Please design the seat that holds one end of the grab's upper swing pin in the adapter's side cheek.

Measure from the cheek's outer face, outward positive. The cheek is S355 plate, 15 mm thick, with a 100.3 mm hole. The hanger turns 1 mm beyond its inner face, so nothing may pass −15 mm. The pin is 59.8 mm in diameter and ends at +30 mm, where a 76 mm retaining disc lies against your part. The pin must not turn: a round key, 8 mm in diameter and 12 mm long, lies at that end with its axis on the pin's surface, half of it in your part.

Each seat takes 37 kN, snatching included, from any direction below. It works outdoors in rain and grit. We need 400 a year.

The seat must join a thin cheek and spread 37 kN over more than its 15 mm. I turn it from S355, which welds to the cheek without trouble.

A 100 mm spigot fills the cheek's hole and ends flush with the inner face, clear of the hanger. A 150 mm shoulder, 30 mm long, lies on the outer face and leaves a 23 mm wide ring of contact inside its chamfer, with a fillet weld round it. The 60 mm bore runs through all 45 mm. Less its chamfers, the pressure is 37,000 / (60 × 43) = 14 MPa, so no bush is needed for a pin that stands still.

The key's recess is a half round of 4.1 mm radius, 12.5 mm deep from the outer face and open to the bore, so the key drops in from outside before the disc covers it. Two grooves, 4 mm wide and 2 mm deep, run round the shoulder.

The part in FreeCAD (millimetres):

```python
"""Adapter boss."""

import FreeCAD as App
import Part
from FreeCAD import Vector

AXLE_D = 60
AXLE_KEY = (8, 12)
KEY_SEAT_DEPTH = AXLE_KEY[1] + 0.5
RING_GROOVE = (2, 4)  # depth and width of the two grooves round the shoulder
CHEEK_T = 15
BOSS_D = 150
BOSS_OUT = 30
BOSS_SPIGOT_D = 100
OUTER_CHAMFER = 2
BORE_CHAMFER = 1


def ring_grooves(d, start, length):
    """The contour (d, z) of the two grooves, from the bottom up."""
    depth, width = RING_GROOVE
    rows = []
    for k in (1, 2):
        z = start + length * k / 3
        rows += [(d, z - width / 2), (d - 2 * depth, z - width / 2),
                 (d - 2 * depth, z + width / 2), (d, z + width / 2)]
    return rows


def turned(outside, inside):
    """The solid between two turned contours (d, z), revolved about Z."""
    points = [Vector(d / 2, 0, z) for d, z in outside + inside[::-1]]
    face = Part.Face(Part.makePolygon(points + points[:1]))
    return face.revolve(Vector(0, 0, 0), Vector(0, 0, 1), 360)


def key_seat(top):
    """The seat of an axle's key, open toward the bore."""
    r = AXLE_KEY[0] / 2 + 0.1
    y_in, y_out = AXLE_D / 2 - AXLE_KEY[0], AXLE_D / 2
    a, b = Vector(-r, y_in, top), Vector(r, y_in, top)
    c, d = Vector(r, y_out, top), Vector(-r, y_out, top)
    outline = Part.Wire([
        Part.LineSegment(a, b).toShape(),
        Part.LineSegment(b, c).toShape(),
        Part.Arc(c, Vector(0, y_out + r, top), d).toShape(),
        Part.LineSegment(d, a).toShape(),
    ])
    return Part.Face(outline).extrude(Vector(0, 0, -KEY_SEAT_DEPTH))


outside = [
    (BOSS_SPIGOT_D - 2 * OUTER_CHAMFER, -CHEEK_T),
    (BOSS_SPIGOT_D, -CHEEK_T + OUTER_CHAMFER),
    (BOSS_SPIGOT_D, 0),
    (BOSS_D - 2 * OUTER_CHAMFER, 0),
    (BOSS_D, OUTER_CHAMFER),
    *ring_grooves(BOSS_D, 0, BOSS_OUT),
    (BOSS_D, BOSS_OUT - OUTER_CHAMFER),
    (BOSS_D - 2 * OUTER_CHAMFER, BOSS_OUT),
]
inside = [
    (AXLE_D + 2 * BORE_CHAMFER, -CHEEK_T),
    (AXLE_D, -CHEEK_T + BORE_CHAMFER),
    (AXLE_D, BOSS_OUT - BORE_CHAMFER),
    (AXLE_D + 2 * BORE_CHAMFER, BOSS_OUT),
]

# An axle's seat, with the room for its key at the outer face.
result = turned(outside, inside).cut(key_seat(BOSS_OUT))
Part.show(result)
```
